This part closes the front of a 20 mm air cylinder, holds the rod seal and stops the piston. Measure from the body's front face, forward positive.
- Body: 36 mm square and 47 mm over its trimmed corners, with a 20 mm bore. Its front port is a 1.05 mm hole centred at -9 and must never be covered.
- Piston: its 16 mm nose, 1 mm long, must stop at -8.7 with a blow of about 3 kN.
- Guide housing: its rear face lies at +5. The guide's 14.46 mm barrel reaches back to -1 and is centred by this part.
- Rod seal: 3 mm wide, 15 mm over its free lip, directly behind the guide.
- Rod: hexagonal, 10 mm over its corners; it must not touch.
- Tube gasket: O-ring 17.5 x 1.5.
- M3 screws pass at (12.75, -12.75) and (-12.75, 12.75), M5 bolts at the other two corners, and a 3 mm dowel at (-14.5, 0).

Pressure is 1.0 MPa. We build 600 a year.

Most of this part is round, so it is turned from 6061 bar, then milled square, drilled and anodised. A 19.95 mm spigot centres it in the bore. Its gasket groove has a 17.6 mm root, which leaves 1.2 mm for the 1.5 mm cord: 20% squeeze.

One open 14.5 mm bore takes first the seal and then the guide, so both share an axis and no retaining ring is needed. It is 9.4 mm deep, which gives the seal 3.4 mm of room. Its mouth opens at 25 degrees to 15.6 mm, wider than the free lip, so the seal enters without being cut. Between this bore and the gasket groove 1.55 mm of wall remains.

Behind the spigot the nose narrows to 16 mm, leaving a 2 mm ring of space for the front port. After its chamfers the nose meets the piston on about 89 mm², so the 3 kN blow gives 34 MPa there, and 38 MPa in the 78 mm² of wall inside the gasket groove. The rod's hole is 10.5 mm, clear of the corners by 0.25 mm.

The model, in FreeCAD:

```python
"""Rod cover."""

import FreeCAD as App
import Part
from FreeCAD import Vector
from math import radians, tan

M3_CLEAR, M5_CLEAR = 3.4, 5.5
EDGE_BREAK = 0.2
LEAD_IN = 0.3
DOWEL_D = 3
BORE = 20
SQUARE = 36
OVER_CORNERS = 47
HOLE_SQUARE = 25.5
THROUGH_CORNERS = [(s * HOLE_SQUARE / 2, s * HOLE_SQUARE / 2) for s in (1, -1)]  # the two M5 x 75 bolts that mount the cylinder
SCREW_CORNERS = [(x, -y) for x, y in THROUGH_CORNERS]  # the cover screws
DOWEL_AT = (-14.5, 0)  # one pin clocks cover and housing on the body
DOWEL_CLEAR = DOWEL_D + 0.1
COVER_THICK = 5
SPIGOT_D, SPIGOT_LENGTH = BORE - 0.05, 6.5
NOSE_D, NOSE_LENGTH = 16, 8.7  # leaves the front port open at full stroke
GASKET_ROOT, GASKET_GROOVE, GASKET_AT = 17.6, 2, 3.2
ROD_HOLE = 10.5
GLAND_D, SEAL_ROOM = 14.5, 3.4  # one open bore takes the rod seal and then the guide, which backs it
GLAND_LEAD, GLAND_LEAD_ANGLE = 1.2, 25
GLAND_MOUTH = GLAND_D + 2 * GLAND_LEAD * tan(radians(GLAND_LEAD_ANGLE))
SEAT_DEPTH = 3
GUIDE_LENGTH = 9
GUIDE_REAR = COVER_THICK + SEAT_DEPTH - GUIDE_LENGTH
GLAND_DEPTH = COVER_THICK - GUIDE_REAR + SEAL_ROOM


def outline(height):
    """The square with trimmed corners that body, cover and housing share."""
    square = Part.makeBox(SQUARE, SQUARE, height, Vector(-SQUARE / 2, -SQUARE / 2, 0))
    return square.common(Part.makeCylinder(OVER_CORNERS / 2, height))


def circles(part, d, z):
    """The circular edges of that diameter, at height z."""
    return [e for e in part.Edges if isinstance(e.Curve, Part.Circle)
            and abs(e.Curve.Radius - d / 2) < 1e-4 and abs(e.Curve.Center.z - z) < 1e-4]


cover = outline(COVER_THICK)
cover = cover.makeChamfer(EDGE_BREAK, [e for e in cover.Edges if abs(e.CenterOfMass.z - COVER_THICK) < 1e-4])
spigot = Part.makeCylinder(SPIGOT_D / 2, SPIGOT_LENGTH, Vector(0, 0, -SPIGOT_LENGTH))
nose = Part.makeCylinder(NOSE_D / 2, NOSE_LENGTH, Vector(0, 0, -NOSE_LENGTH))
cover = cover.fuse([spigot, nose]).removeSplitter()

groove_base = Vector(0, 0, -GASKET_AT - GASKET_GROOVE / 2)
groove = Part.makeCylinder(BORE / 2, GASKET_GROOVE, groove_base)
groove = groove.cut(Part.makeCylinder(GASKET_ROOT / 2, GASKET_GROOVE, groove_base))
cover = cover.cut(groove)

rod_hole = Part.makeCylinder(ROD_HOLE / 2, NOSE_LENGTH + COVER_THICK, Vector(0, 0, -NOSE_LENGTH))
gland = Part.makeCylinder(GLAND_D / 2, GLAND_DEPTH, Vector(0, 0, COVER_THICK - GLAND_DEPTH))
gland_lead = Part.makeCone(GLAND_D / 2, GLAND_MOUTH / 2, GLAND_LEAD, Vector(0, 0, COVER_THICK - GLAND_LEAD))
for tool in (rod_hole, gland, gland_lead):
    cover = cover.cut(tool)

for corners, size in ((THROUGH_CORNERS, M5_CLEAR), (SCREW_CORNERS, M3_CLEAR), ([DOWEL_AT], DOWEL_CLEAR)):
    for x, y in corners:
        cover = cover.cut(Part.makeCylinder(size / 2, COVER_THICK, Vector(x, y, 0)))
cover = cover.removeSplitter()

cover = cover.makeChamfer(LEAD_IN, circles(cover, SPIGOT_D, -SPIGOT_LENGTH) + circles(cover, NOSE_D, -NOSE_LENGTH) + circles(cover, ROD_HOLE, -NOSE_LENGTH))

result = cover
Part.show(result)
```
